This part stands on top of a crane's bridge rail and holds one end of the bolt by which the bridge hangs from a trolley. Two face each other across the trolley, 60 mm apart.

Heights are from the rail's roof:

- M16 bolt axis at 67 mm, square to the runway.
- Lowest steel of the runway at 94 mm; the part travels beneath it.
- A 50 mm wide drive belt passes between the pair at about 30 mm.
- The rail crosses under the part. It is 106 mm wide with a 4 mm wall, so its roof is soft between the two webs.

Loads on each part at the bolt: 2.3 kN pulling up, 2 kN along the runway, and 3.5 kN along the bolt in an end-stop collision. Yearly need: 96.

A flat upright welded to the roof leaves the space between the pair free for the belt. I laser cut it from 12 mm S235.

The foot decides the outline. The roof is stiff only near the webs, so the plate widens from 48 mm at the bolt to 80 mm at the roof. That ends 9 mm short of each web's inner face.

The same width carries the collision load. At 67 mm lever, 3.5 kN makes 235 N m across the thin direction: 122 MPa on 80 x 12 mm. A straight 48 mm plate would reach 204 MPa, too close to yield at a weld.

The hole is 17 mm for the M16 bolt. The head rises 22 mm above the axis, with 18 mm corner radii, and passes 5 mm under the runway. The pieces are deburred and painted with the bridge.

The part in FreeCAD (millimetres):

```python
"""Bridge fork, drawn about the bolt's axis with y up; the rail's roof is at y = -67."""

import FreeCAD as App
import Part
from FreeCAD import Vector

RAIL_H = 180
RUNWAY_Z = 5760
BRIDGE_Z = 5480
LOAD_PIN_DROP = 33
FORK_T = 12
FORK_W = 48
FORK_OVER = 22
FORK_FOOT_W = 80  # on the bridge rails
CLEAR = {3: 3.4, 4: 4.5, 5: 5.5, 6: 6.6, 8: 9, 10: 11, 12: 13, 16: 17}

foot = BRIDGE_Z + RAIL_H - RUNWAY_Z + LOAD_PIN_DROP
flat = Part.makePolygon([
    Vector(-FORK_FOOT_W / 2, foot, 0),
    Vector(FORK_FOOT_W / 2, foot, 0),
    Vector(FORK_W / 2, 0, 0),
    Vector(FORK_W / 2, FORK_OVER, 0),
    Vector(-FORK_W / 2, FORK_OVER, 0),
    Vector(-FORK_W / 2, 0, 0),
    Vector(-FORK_FOOT_W / 2, foot, 0),
])
fork = Part.Face(flat).extrude(Vector(0, 0, FORK_T))

# the upright edges at the two top corners
corners = [
    e for e in fork.Edges
    if abs(e.CenterOfMass.y - FORK_OVER) < 0.01 and abs(e.CenterOfMass.z - FORK_T / 2) < 0.01
]
fork = fork.makeFillet(18, corners)
fork = fork.cut(Part.makeCylinder(CLEAR[16] / 2, FORK_T + 2, Vector(0, 0, -1)))

result = fork
Part.show(result)
```
